An air-driven diaphragm pump stands low at the front of a mill, on a level surface held by an upright plate on the mill's wall. This job is the level surface only. Measure from the point under the pump's centre, y towards the wall.

- Pump feet: 8 mm thick, footprint 172 x 164 mm, four M8 bolts at x = ±74, y = ±68 mm.
- Upright plate: face at y = 118 mm, 180 mm wide, reaching 18 mm above the pump's feet and 58 mm below.
- Pump, strainer and slurry weigh about 15 kg. The pump shakes as it strokes.
- It must not stick out past the pump's body, which ends at y = -112 mm.
- The fitter can't easily hold nuts underneath, close to the floor.
- Paint and water drip on it. 60 a year.

Strength hardly matters. The pump's 147 N acts 118 mm from the upright, 17 Nm in all, and a plate 180 mm wide and 10 mm thick sees only about 6 MPa. What sets the 10 mm is the thread: the bolts are tapped into the plate, so nobody needs nuts below, and M8 wants about 8 mm of thread. The spare stiffness helps against the pump's shaking.

The plate is 180 x 205 mm. It matches the upright's width and covers the feet with a few millimetres to spare, and its front edge at y = -87 mm stays behind the pump's body.

I use S235, laser cut with its four holes, then tapped. The rear edge is welded to the upright along its whole width, and paint protects both. The threads are masked.

CAD program (CadQuery, mm):

```python
"""Shelf."""

import cadquery as cq

BASE_W = 700
FRONT = -BASE_W / 2
BAR = 10
PUMP = cq.Vector(238, -478, 160)
PUMP_FEET = [(x, y) for x in (-74, 74) for y in (-68, 68)]
SHELF_L = 180
SHELF_W = 205

result = (
    cq.Workplane("XY", origin=(0, FRONT - BAR - PUMP.y - SHELF_W, -BAR))
    .box(SHELF_L, SHELF_W, BAR, centered=(True, False, False))
    .faces(">Z")
    .workplane(origin=(0, 0, 0))
    .pushPoints(PUMP_FEET)
    .hole(8)
)
```
